Two of these per fan motor, one on each face of the core, carry the shaft's bearings and centre the rotor in a 0.30 mm air gap. Datum: the core's face on the shaft's axis, z outwards.

- Core: 5.5 mm holes at y = ±24, for M4 screws that clamp both brackets.
- Bearing: an 8 mm ball centred at z = 6.9, with flat ends 5.2 apart, free to swivel, pressed outwards by a spring. The shaft is 3.97 mm and passes through.
- Retainer: a cup with its rim at z = 9, 17.2 across its flats in y. Each flat has a window 2.4 wide, from 1.4 to 2.6 below the rim, and above it a notch in the rim, 4 wide and 0.7 deep. The spring pushes the cup towards the core with 9 N.
- The rotor reaches z = 2.7 at 14.1 mm radius.
- Copper wires on the core reach y = ±17.
- Pillars of 8 mm at x = -11 and 14, y = ±24; a wall at z = 15.
- Fan pull: 50 N outwards.
- 2,000,000 a year.

Centring has to come from the piece itself, as there is no time to adjust two million. It is stamped from 1.2 mm galvanised steel, and one restrike sizes the bearing's seat and extrudes both collars, which keeps them in line. The 5.46 mm collars enter the core's holes by 1 mm, with 0.04 mm of play.

The bridge's underside lies at z = 9, and its legs stand 17.5 mm from the axis at their edges, clear of the wires, and 16.2 mm in the middle, clear of the rotor. Feet 12.2 mm wide pass between the pillars. Shallow beads stiffen the bridge.

The seat is part of an 8 mm sphere, so the ball can swivel. It touches from 6.1 to 6.8 mm diameter: 50 N of pull and 9 N from the spring on 7.4 mm² are 8 MPa. The seat is shallow, but its boss ends at z = 11.

Two tabs are lanced from the bridge and bent down beside the retainer's flats. A lug staked from each tip enters the cup's window and carries the spring's force.

CAD program (FreeCAD, mm):

```python
"""Bracket."""

import FreeCAD as App
import Part
from FreeCAD import Vector
from math import acos, cos, degrees, pi, radians, sin, tan

SCREW_PITCH = 48
REGISTER_D = 5.5  # takes the brackets' collars; punched in one stroke with the bore
PLATE = 1.2
BRACKET_L, BRIDGE_W, FOOT_W = 57.5, 14.2, 12.2
FOOT_Y, FOOT_CHAMFER, OUTLINE_R = 18.7, (1.5, 2.5), 0.45
EAR_W, EAR_L = 16.2, 10.2
BRIDGE_Z = 9  # underside
LEG_Y, LEG_DRAFT = 17.5, 3  # inside of the legs, at the core
SCOOP, SCOOP_R, SCOOP_BLEND = 1.3, 9, 3  # the legs curve round the screws
KNEE_R, HEEL_R = 1.5, 1  # inside radii at the bridge and at the feet
BEAD_X, BEAD_FROM, BEAD_R, BEAD_DEEP = 4.8, 10.2, 1.1, 0.4
BOSS_H, SHAFT_HOLE, SCREW_HOLE = 0.8, 5.2, 4.3
LANCE_W, LANCE_ROOT_W, LANCE_ROOT, LANCE_END, LANCE_R = 4.2, 3.4, 7.7, 11.5, 1
LANCE_IN = LANCE_ROOT + LANCE_R
LANCE_DROP = LANCE_R + LANCE_END - LANCE_ROOT - pi / 2 * (LANCE_R + PLATE / 2)  # as far as the window's strip reaches round the bend
LANCE_CLEARANCE = 0.05  # a side: a tab takes the die's size and its window the blade's
LUG_W, LUG_H, LUG_L, LUG_Z = 2, 0.5, 0.5, -1.4  # staked from each tab's tip into a window of the retainer
COLLAR_PLAY, COLLAR_H, COLLAR_LEAD = 0.04, 1, 0.2  # extruded collars centre the seat on the bore, with nothing to adjust
COLLAR_D = REGISTER_D - COLLAR_PLAY
BALL_D = 8
BALL_Z = -2.1
BOTH = (1, -1)
Y, Z = Vector(0, 1, 0), Vector(0, 0, 1)


def leg_profile(skin):
    """Section through a leg, from the centre of the scoop's blends out to the centre of the scoop."""
    draft, half = radians(LEG_DRAFT), radians(45 - LEG_DRAFT / 2)
    leg = LEG_Y + skin * tan(half)
    top, near, far = BRIDGE_Z + skin, LEG_Y - SCOOP_BLEND, LEG_Y + SCOOP_R
    knee_r, heel_r = KNEE_R + skin, HEEL_R + PLATE - skin
    down = Vector(0, sin(draft), -cos(draft))
    middle = Vector(0, sin(half), cos(half))
    knee = Vector(0, leg - BRIDGE_Z * tan(draft), top)
    heel = Vector(0, leg, skin)
    knee_start, knee_end = knee - Y * (knee_r * tan(half)), knee + down * (knee_r * tan(half))
    heel_start, heel_end = heel - down * (heel_r * tan(half)), heel + Y * (heel_r * tan(half))
    knee_mid = knee_start - Z * knee_r + middle * knee_r
    heel_mid = heel_end + Z * heel_r - middle * heel_r
    flats = Part.makePolygon([heel_end, Vector(0, far, skin), Vector(0, far, -6), Vector(0, near, -6), Vector(0, near, top), knee_start])
    bends = [
        Part.Arc(knee_start, knee_mid, knee_end).toShape(),
        Part.LineSegment(knee_end, heel_start).toShape(),
        Part.Arc(heel_start, heel_mid, heel_end).toShape(),
    ]
    return Part.Face(Part.Wire(flats.Edges + bends))


def bracket_side(skin):
    """All that lies behind the bracket's inner face (skin 0) or its outer face (skin PLATE)."""
    profile = leg_profile(skin)
    reach = SCOOP_R + SCOOP_BLEND
    turn = acos((reach - SCOOP) / reach)
    blend_x, blend_y = reach * sin(turn), LEG_Y - SCOOP_BLEND
    angle = degrees(turn)

    # scoop, its blends and the straight parts of a leg
    centre = Vector(0, LEG_Y - SCOOP + SCOOP_R, 0)
    scoop = profile.translated(Vector(0, -SCOOP, 0)).rotated(centre, Z, -angle)
    parts = [scoop.revolve(centre, Z, 2 * angle)]
    for s in BOTH:
        section = profile.translated(Vector(s * blend_x, 0, 0))
        parts.append(section.revolve(Vector(s * blend_x, blend_y, 0), Vector(0, 0, s), angle))
        parts.append(section.extrude(Vector(s * (EAR_W - blend_x), 0, 0)))
    foot_y = LEG_Y + SCOOP_BLEND
    parts.append(Part.makeBox(2 * EAR_W, BRACKET_L / 2 + 5 - foot_y, 6 + skin, Vector(-EAR_W, foot_y, -6)))
    parts += [part.rotated(Vector(), Z, 180) for part in parts]
    core = Part.makeBox(2 * EAR_W, 2 * blend_y, 6 + BRIDGE_Z + skin, Vector(-EAR_W, -blend_y, -6))
    side = core.multiFuse(parts).removeSplitter()

    # stiffening beads
    radius = BEAD_R + PLATE - skin
    for s in BOTH:
        for x in BOTH:
            start = Vector(x * BEAD_X, s * BEAD_FROM, BRIDGE_Z + PLATE + BEAD_R - BEAD_DEEP)
            bead = Part.makeCylinder(radius, LEG_Y, start, Vector(0, s, 0))
            bead = bead.fuse(Part.makeSphere(radius, start, Vector(0, -s, 0), 0, 90, 360))
            side = side.cut(bead)
    # spherical seat of the bearing
    side = side.fuse(Part.makeSphere(BALL_D / 2 + skin, Vector(0, 0, BRIDGE_Z + BALL_Z)))
    above = Part.makeBox(2 * BALL_D, 2 * BALL_D, BALL_D, Vector(-BALL_D, -BALL_D, BRIDGE_Z + BOSS_H + skin))
    return side.cut(above)


def bracket_outline():
    end, foot, cut = BRACKET_L / 2, FOOT_W / 2, FOOT_CHAMFER
    quarter = [(EAR_W / 2, EAR_L / 2), (BRIDGE_W / 2, EAR_L / 2), (BRIDGE_W / 2, LEG_Y), (foot, FOOT_Y), (foot, end - cut[1]), (foot - cut[0], end)]
    half = quarter + [(-x, y) for x, y in reversed(quarter)]
    points = half + [(-x, -y) for x, y in half]
    wire = Part.makePolygon([Vector(x, y, -BRIDGE_Z) for x, y in points + points[:1]])
    prism = Part.Face(wire).extrude(Vector(0, 0, 3 * BRIDGE_Z))
    return prism.makeFillet(OUTLINE_R, [e for e in prism.Edges if e.BoundBox.ZLength > BRIDGE_Z])


def lance_window(wider=0):
    """The window that a tab leaves, down to the tab's tip."""
    root, end = LANCE_ROOT_W / 2 + wider, LANCE_W / 2 + wider
    points = [(root, LANCE_ROOT), (end, LANCE_END), (-end, LANCE_END), (-root, LANCE_ROOT), (root, LANCE_ROOT)]
    wire = Part.makePolygon([Vector(x, y, BRIDGE_Z - LANCE_DROP) for x, y in points])
    return Part.Face(wire).extrude(Vector(0, 0, LANCE_DROP + PLATE))


def lanced_tab():
    top, tip = BRIDGE_Z + PLATE, BRIDGE_Z - LANCE_DROP

    def at(y, z):
        return Vector(-LANCE_W, y, z)

    def bend(radius):
        """Quarter turn from the bridge down into the tab."""
        z = BRIDGE_Z - LANCE_R
        middle = at(LANCE_ROOT + radius * sin(pi / 4), z + radius * cos(pi / 4))
        return Part.Arc(at(LANCE_ROOT, z + radius), middle, at(LANCE_ROOT + radius, z)).toShape()

    inner_end = at(LANCE_IN, BRIDGE_Z - LANCE_R)
    outer_end = at(LANCE_IN + PLATE, BRIDGE_Z - LANCE_R)
    edges = [Part.makeLine(at(0, BRIDGE_Z), at(LANCE_ROOT, BRIDGE_Z)), bend(LANCE_R)]
    edges += Part.makePolygon([inner_end, at(LANCE_IN, tip), at(LANCE_IN + PLATE, tip), outer_end]).Edges
    edges.append(bend(LANCE_R + PLATE))
    edges += Part.makePolygon([at(LANCE_ROOT, top), at(0, top), at(0, BRIDGE_Z)]).Edges
    strip = Part.Face(Part.Wire(edges)).extrude(Vector(2 * LANCE_W, 0, 0))
    return strip.common(lance_window(LANCE_CLEARANCE))


def bracket_blank():
    """The bracket as it leaves the die, before its tabs are staked."""
    blank = bracket_side(PLATE).common(bracket_outline()).cut(bracket_side(0))
    window, tab = lance_window(), lanced_tab()
    for angle in (0, 180):
        blank = blank.cut(window.rotated(Vector(), Z, angle))
    for angle in (0, 180):
        blank = blank.fuse(tab.rotated(Vector(), Z, angle))
    screws = [Vector(0, s * SCREW_PITCH / 2, 0) for s in BOTH]
    for screw in screws:
        lead = Part.makeCone(COLLAR_D / 2 - COLLAR_LEAD, COLLAR_D / 2, COLLAR_LEAD, screw - Z * COLLAR_H)
        collar = Part.makeCylinder(COLLAR_D / 2, 2 * COLLAR_H - COLLAR_LEAD, screw - Z * (COLLAR_H - COLLAR_LEAD))
        blank = blank.fuse(collar.fuse(lead))
    blank = blank.cut(Part.makeCylinder(SHAFT_HOLE / 2, 3 * BRIDGE_Z, Vector(0, 0, -BRIDGE_Z)))
    for screw in screws:
        blank = blank.cut(Part.makeCylinder(SCREW_HOLE / 2, 3 * BRIDGE_Z, screw - Z * BRIDGE_Z))
    return blank.removeSplitter()


bracket = bracket_blank()
lug = Part.makeBox(LUG_W, LUG_L, LUG_H, Vector(-LUG_W / 2, LANCE_IN - LUG_L, BRIDGE_Z + LUG_Z - LUG_H))
# the chisel's mark
mark = Part.makeBox(LUG_W, PLATE, LUG_L * LUG_H / PLATE, Vector(-LUG_W / 2, LANCE_IN, BRIDGE_Z - LANCE_DROP))
for angle in (0, 180):
    bracket = bracket.fuse(lug.rotated(Vector(), Z, angle)).cut(mark.rotated(Vector(), Z, angle))

result = bracket.removeSplitter()
Part.show(result)
```
